A robot's turntable must swing a full 360° and still end at a stop. A pin under the turntable pushes this part along a fixed rod until it bears on a crush tube. Dimensions are from the rod's axis and the middle of its travel.

- Rod: 30 mm, level. It lies in a pocket 62 mm wide and 248 long, with its floor 29 mm below the axis and its rim 27 above.
- A crush tube, 45 mm outside and 56 long, sits on the rod at each end of the pocket. Free travel: 40 mm each way.
- Pin: 40 mm, upright, crossing above the rod. Its tip is 30 mm above the axis, and the boss that holds it 61 above.
- When the part meets a tube, the pin must be 5 mm past the middle.
- From 49 mm up, the turntable's neck comes within 21 mm of the rod's axis on one side.
- Force: 75 kN, in a crash only.
- 300 a year.

The pocket fixes the body's length: 248 less two tubes of 56 and 80 of travel leaves 56 mm. The pin fixes the nose: to stand 5 mm past the middle after 40 of travel, its axis must stay 35 mm from the slider's centre. Less its radius of 20, that is half the nose, which is therefore 30 mm wide.

The outline is flame-cut from 60 mm S355 plate. The pocket's sides, 1 mm off, keep the slider upright. The nose rises to 56 mm, which gives the pin 26 mm of overlap and stays 5 below the boss. Its top 13 mm are milled back by 13, leaving about 4 mm to the neck.

At the nose's root, 75 kN with a lever of 16 mm on a 60 × 30 section gives 133 MPa. If the pin bears only at the top edge, it is 242, still below yield. The rod hole is 30.5 mm, so the slider runs freely.

CAD program (OpenSCAD, mm):

```openscad
/* Stop slider, drawn lying on its side: x runs along the rod from the slider's middle, and y points up from the rod's axis, which lies at z = 30. The turntable's neck is on the side of z = 60. */

$fn = 96;

eps = 1;
SLIDER = [56, 54, 60];
SLIDER_AT = [-284, 0, 561];
SLIDER_NOSE_W = 30;
SLIDER_NOSE_TOP = 617;
SLIDER_RELIEF = 13;
SLIDER_ROD = [30, 287];
corner_r = 3;
nose_root_r = 4;

module slider_side() {
    offset(r = corner_r) offset(delta = -corner_r)
        offset(r = -nose_root_r) offset(delta = nose_root_r)
            union() {
                square([SLIDER[0], SLIDER[1]], center = true);
                translate([-SLIDER_NOSE_W / 2, 0])
                    square([SLIDER_NOSE_W, SLIDER_NOSE_TOP - SLIDER_AT[2]]);
            }
}

difference() {
    linear_extrude(SLIDER[2]) slider_side();

    // room for the swivel's neck
    translate([-40, SLIDER[1] / 2 + 16, SLIDER[2] - SLIDER_RELIEF])
        cube([80, 27, SLIDER_RELIEF + eps]);

    // rod
    translate([0, 0, SLIDER[2] / 2])
        rotate([0, 90, 0])
            cylinder(d = SLIDER_ROD[0] + 0.5, h = SLIDER[0] + 2 * eps, center = true);
}
```
